Dealers raise a patrol robot on a trolley jack and set it on four stands. Each stand needs a marked, solid place that doesn't rest on a screw head.

- The pad goes under a horizontal steel plate, 3 mm thick, whose underside is 141 mm above the floor.
- It is centred on an M6 button-head screw that holds the plate to the frame. The head is 10.5 mm across and 3.3 mm high.
- The screw must come out with the pad in place.
- Nothing may hang lower than 115 mm above the floor.
- Load: up to 650 N on one pad, when the floor is uneven.
- Road water and salt.
- Needed: 600 a year.

A plain ring round the screw puts the load straight under the frame. It is laser cut from 6 mm S355, tumbled to take off the burr, welded to the steel plate and coated with it.

The 14 mm bore leaves 1.75 mm round the screw head, so both key and screw pass through. At 6 mm thick, the ring stands 2.7 mm lower than the head, and the stand never touches it. The pad's underside is then 135 mm above the floor, well over the limit.

With an outside diameter of 30 mm the ring has 553 mm² of face. At 650 N that is 1.2 MPa, so strength doesn't set the size. The diameter gives a stand something easy to find and leaves an outer edge to weld.

The model, in CadQuery:

```python
"""Jack pad."""

import cadquery as cq

JACK_PAD = (30, 14, 6)

outside, inside, height = JACK_PAD

result = cq.Workplane("XY").circle(outside / 2).circle(inside / 2).extrude(height)
```
